This part closes the open end of a 3/4 in ball valve's body and carries the pipe on that side. Measure from the ball's centre along the pipe.

The body ends in a 40 mm round face at 16 mm, with an M34 x 1.5 internal thread running 9 mm inward from it; the joint gets thread sealant. The ball is 31 mm in diameter. A PTFE seat ring, 26 mm across, 3.8 mm thick and with a 19 mm bore, must be held with its back at exactly 14 mm, as this sets its squeeze on the ball.

The outer end takes a 3/4-14 NPT pipe, tightened with a 1-1/4 in spanner, and must finish within 36 mm. The shell test is 62 bar. We need 200,000 a year.

At 62 bar the pressure on the 34 mm thread pushes this piece out with 6.2 x 908 = 5.6 kN. About 5 mm of full thread carries that. Hot-forged CW617N, with a hollow sunk in each end, saves most of the brass that boring would turn to chips.

A 2.5 mm flange stops on the body's face. It is turned in the same chucking as the seat pocket, so the distance between them, and with it the squeeze, is held closely. The thread has a 2 mm relief behind it, so the flange can close.

The spigot reaches in to 7.8 mm, where the ball is 26.8 mm across, wider than the 26 mm pocket. A 1.5 mm chamfer at the pocket's mouth clears the ball and leads the seat in.

Outside the flange are eight flats, 31.5 mm across. The socket is 16.5 mm deep, and the end face is at 32.5 mm.

The model, in build123d:

```python
"""End piece."""

from math import atan, copysign, cos, degrees, radians, tan
from build123d import *

NPT_PITCH, NPT_TAPER, NPT_ANGLE = 25.4 / 14, 1 / 16, 60
NPT_PITCH_D, NPT_H, NPT_FLAT = 25.12, 0.8 * NPT_PITCH, 0.07
NPT_MAJOR, NPT_MINOR = NPT_PITCH_D + NPT_H, NPT_PITCH_D - NPT_H  # at the socket's face
SOCKET_DEPTH, SOCKET_TURNS = 16.5, 8.5  # takes a pipe wrench-tight and one turn further
SOCKET_RELIEF, SOCKET_RELIEF_D = 2, 26
FLATS, FLATS_CORNER_R = 31.5, 4  # for a 1-1/4 in spanner
MOUTH_D, FACE_D = 27.8, 30.2
BORE = 19
SEAT_D = 26
SEAT_BACK = 14
JOINT_X = 16
COLLAR_D = 40
JOINT_D = 34
END_X = 32.5
END_CROWN = 30
FLANGE_T, FLANGE_R, FLATS_ROOT_R = 2.5, 0.8, 0.8
SPIGOT_END, SPIGOT_CORE, SPIGOT_RELIEF, POCKET_CHAMFER = 7.8, 32, 2, 1.5
PIPE = Plane.YZ
CUT = Mode.SUBTRACT


def rod(d, start, end, plane=Plane.XY, mode=Mode.ADD, end_d=None):
    """A cylinder, or a cone to end_d, along the plane's normal."""
    with Locations(Plane(plane.offset((start + end) / 2).origin, plane.x_dir, plane.z_dir * (end - start))):
        if end_d is None:
            Cylinder(d / 2, abs(end - start), mode=mode)
        else:
            Cone(d / 2, end_d / 2, abs(end - start), mode=mode)


def rim(piece, d, at, plane=Plane.XY):
    """The circular edge of diameter d at that place on the plane's normal."""
    return [e for e in piece.edges().filter_by(GeomType.CIRCLE)
            if abs(e.radius - d / 2) + (e.arc_center - plane.offset(at).origin).length < 0.01]


def crown(d, face, inward, angle, plane=Plane.XY, reach=2):
    """A turned chamfer across flats or knurls, which leaves an end face of diameter d."""
    with BuildSketch(Plane(plane.origin, plane.x_dir, -plane.y_dir), mode=Mode.PRIVATE) as corner:
        with Locations((d / 2, face)):
            Polygon((0, 0), (reach, 0), (reach, inward * reach * tan(radians(angle))), align=None)
    revolve(corner.sketch, Axis(plane.origin, plane.z_dir), mode=CUT)


def male_thread(d, core, start, tip, plane=Plane.XY):
    """A thread at its major diameter, chamfered to the core at its tip."""
    full = tip + copysign((d - core) / 2, start - tip)
    rod(d, start, full, plane)
    rod(d, full, tip, plane, end_d=core)


def pipe_thread():
    """The groove of a 3/4-14 NPT socket, winding up its taper from the face at z = 0."""
    cone, depth = atan(NPT_TAPER / 2), NPT_H + NPT_FLAT / 2
    with BuildPart() as groove:
        with BuildLine():
            Helix(NPT_PITCH / cos(cone), SOCKET_TURNS * NPT_PITCH, NPT_MAJOR / 2, cone_angle=-degrees(cone))
        with BuildSketch(Plane.XZ):
            with Locations((NPT_MAJOR / 2, 0)):
                Trapezoid(NPT_FLAT + 2 * depth * tan(radians(NPT_ANGLE / 2)), depth, 90 - NPT_ANGLE / 2,
                          rotation=-90, align=(Align.CENTER, Align.MAX))
        sweep(is_frenet=True)
    return groove.part


def pipe_end(face, inward, crown_angle):
    """The crowned face of a wrench end, and its 3/4-14 NPT socket: taper bore, countersink, relief and thread."""
    mouth = Plane((face, 0, 0), (0, 1, 0), (inward, 0, 0))
    crown(FACE_D, 0, 1, crown_angle, mouth)
    rod(NPT_MINOR, 0, SOCKET_DEPTH, mouth, CUT, NPT_MINOR - SOCKET_DEPTH * NPT_TAPER)
    rod(MOUTH_D, 0, (MOUTH_D - BORE) / 2, mouth, CUT, BORE)
    rod(SOCKET_RELIEF_D, SOCKET_DEPTH - SOCKET_RELIEF, SOCKET_DEPTH, mouth, CUT)
    add(mouth * pipe_thread(), mode=CUT)


def octagon(flats):
    with BuildSketch() as outline:
        RegularPolygon(flats / 2, 8, major_radius=False)
        fillet(outline.vertices(), FLATS_CORNER_R)
    return outline.sketch


with BuildPart() as end:
    rod(COLLAR_D, JOINT_X, JOINT_X + FLANGE_T, PIPE)
    fillet(rim(end, COLLAR_D, JOINT_X + FLANGE_T, PIPE), FLANGE_R)
    with BuildSketch(PIPE.offset(JOINT_X)):
        add(octagon(FLATS))
    extrude(amount=END_X - JOINT_X)
    fillet(end.edges(Select.NEW), FLATS_ROOT_R)
    # Threaded spigot, waterway and seat pocket
    rod(SPIGOT_CORE, SPIGOT_END, JOINT_X, PIPE)
    male_thread(JOINT_D, SPIGOT_CORE, JOINT_X - SPIGOT_RELIEF, SPIGOT_END, PIPE)
    rod(BORE, 0, END_X, PIPE, CUT)
    rod(SEAT_D, 0, SEAT_BACK, PIPE, CUT)
    chamfer(rim(end, SEAT_D, SPIGOT_END, PIPE), POCKET_CHAMFER)
    pipe_end(END_X, -1, END_CROWN)

result = end.part
```
